- Carries a survey boat's sonar head at the foot of a vertical fin.
- Datum: the lifter's axis; x to port, y aft.
- Above: the fin, which is hollow aluminium, 40 mm wide, from y -92 to 81.
- Below: a sonar head, 150 × 240 mm, with M8 threads at x ±55, y ±75. Two 6 mm dowels stand up from it, at x -55, y 0 and at x 55, y 30.
- Cable: the head's M12 plug passes up into the fin at y -34. The fin's hollow is 33 mm wide there, from y -43 to -14. Just before and behind that its walls are thicker, and leave 21 mm.
- A zinc anode, 40 mm across, is held by one M6 screw and must sit on bare metal here.
- Load: 20 kg hanging, about 200 N.
- Under water for hours, also salt.
- 40 a year.

This is a flat plate between a narrow fin and a wide head. I laser cut it from 9.53 mm 6061-T6, which welds to the fin, and anodise both together. The anode's seat, 40 mm across, and its thread are masked first, as the oxide would insulate the zinc and leave it useless.

It is 150 × 210 mm: as wide as the head, and long enough to hold all four screws. Each side carries 100 N at a lever of 35 mm from the fin's flank. That is only 100 × 35 / 3,179 mm³ = 1.1 MPa, so strength does not set the thickness. It does give the anode's M6 screw a full thread.

The dowel holes are 6.3 mm and not symmetrical, so the head fits only one way round. The 26 mm cable hole lets the plug through and stays within the fin's hollow: it reaches forward to y -47, but is only 19 mm wide at y -43, where the hollow narrows to 21 mm. The anode sits at x 50, y -25, 10 mm clear of the fin.

The model, in CadQuery:

```python
"""Sonar flange."""

import cadquery as cq

T95 = 9.53
LIFTER_Y = 222
SONAR_FLANGE = (150, 210)
SONAR_BOLTS = (110, 150)
SONAR_DOWELS = [(-55, 0), (55, 30)]
SONAR_ANODE = (50, -25)
CHAIN_Y = (58, 188)


result = (
    cq.Workplane("XY")
    .box(*SONAR_FLANGE, T95, centered=(True, True, False))
    .edges("|Z")
    .fillet(20)
    .faces(">Z")
    .workplane(origin=(0, 0, T95))
    .rect(*SONAR_BOLTS, forConstruction=True)
    .vertices()
    .hole(9)
    .pushPoints(SONAR_DOWELS)
    .hole(6.3)
    .pushPoints([SONAR_ANODE])
    .hole(6)
    .pushPoints([(0, CHAIN_Y[1] - LIFTER_Y)])
    .hole(26)
)
```
